- Holds a small motor over a pressurised cartridge plug in a print head. 50 a year, dry side.
- Datum: the head body's top face, on the drive axis; x is to the rear.
- Body: M3 inserts at (11, -11) and (-11, 11).
- Plug: collar 25 across and 3 high; neck 18 across up to +19, with a 5 x 10 mm shaft seal level with its top.
- Air fitting, 7 across, leaves the plug to the rear at +8.
- Motor face at +47: 28 square, through holes for M2.5 screws from its back on a 23 mm square, pilot 22 x 2, torque 0.06 N m.
- Coupling: 16 across, from +21 to +41, with set screws at +25.5 and +36.5, reached from the front.
- A shaft collar 6 across turns between +20 and +21.
- A shell leaves a space 30.4 square.
- Loads at 6 bar: 161 N upward in all; 35 N of it comes from the shaft seal, most of the rest from the plug's collar.

The shell and the motor leave room for a block 30 mm square, so the stand is a tube with thick corners, 47 high. Corners, cross holes and an inner ring make it a natural print in PA12 powder.

- Two opposite corners take the screws to the body, and the other two take the motor's inserts, so they never meet.
- The body screws sit at the bottom of deep bores with 6 mm under their heads. The collar's push passes straight to the screws there, and the long walls stay out of it. With all 161 N, each screw takes 80 N.
- A recess 25.4 across holds the collar down.
- A ring 1.5 thick, with a 7 mm hole, lies 0.2 above the plug and keeps the seal in. Taken as a cantilever from the wall, 35 N stresses it to about 9 MPa. The hole clears the shaft's collar.
- The 22.4 bore centres the motor's pilot and clears the coupling.
- A slot 11 wide frees the air fitting, and two 6 mm holes admit the key.

The model, in CadQuery:

```python
"""Motor stand. Z is the drive axis, and the head body's top face is at z = 115."""

import cadquery as cq

CLEAR = {2.5: 2.9, 3: 3.4, 4: 4.5, 5: 5.5, 6: 6.6}
HEAD_BORE = {3: 6.0, 4: 8.0, 5: 9.5}
PILOT_D = 22
SHAFT_D = 5
SET_SCREWS_Z = (10.5, 21.5)
HEAD_Z = (92, 115)
HEAD_FIXINGS = ((11, -11), (-11, 11))
PLUG_Z = (84, 134)
PLUG_COLLAR = (25, 3)
PLUG_PORT_Z = 123
ROTOR_FACE = 162
SMALL_MOTOR_HOLE = 11.5
STAND = 30
STAND_GRIP = 6


def pair(a, b):
    return [(-a, -b), (a, b)]


z0 = HEAD_Z[1]

body = (
    cq.Workplane("XY", origin=(0, 0, z0))
    .rect(STAND, STAND)
    .extrude(ROTOR_FACE - z0)
    .edges("|Z")
    .fillet(3)
    .faces(">Z")
    .workplane(origin=(0, 0, ROTOR_FACE))
    .hole(PILOT_D + 0.4)
)

# keeps the lip seal in against the air
lip = (
    cq.Workplane("XY", origin=(0, 0, PLUG_Z[1] + 0.2))
    .circle(PILOT_D / 2 + 1)
    .circle(SHAFT_D / 2 + 1)
    .extrude(1.5)
)

collar = (
    cq.Workplane("XY", origin=(0, 0, z0))
    .circle((PLUG_COLLAR[0] + 0.4) / 2)
    .extrude(PLUG_COLLAR[1])
)

port = cq.Workplane("XY", origin=(0, 0, z0)).box(
    STAND, 11, PLUG_PORT_Z + 7 - z0, centered=(False, True, False)
)

set_screws = (
    cq.Workplane("YZ")
    .pushPoints([(0, ROTOR_FACE - z) for z in SET_SCREWS_Z])
    .circle(6 / 2)
    .extrude(-STAND)
)

body = body.union(lip).cut(collar).cut(port).cut(set_screws)

result = (
    body.faces(">Z")
    .workplane(origin=(0, 0, ROTOR_FACE))
    .pushPoints(HEAD_FIXINGS)
    .cboreHole(CLEAR[3], HEAD_BORE[3], ROTOR_FACE - z0 - STAND_GRIP)
    .faces(">Z")
    .workplane(origin=(0, 0, ROTOR_FACE))
    .pushPoints(pair(SMALL_MOTOR_HOLE, SMALL_MOTOR_HOLE))
    .hole(2.5 + 1, 5.5)
)
```
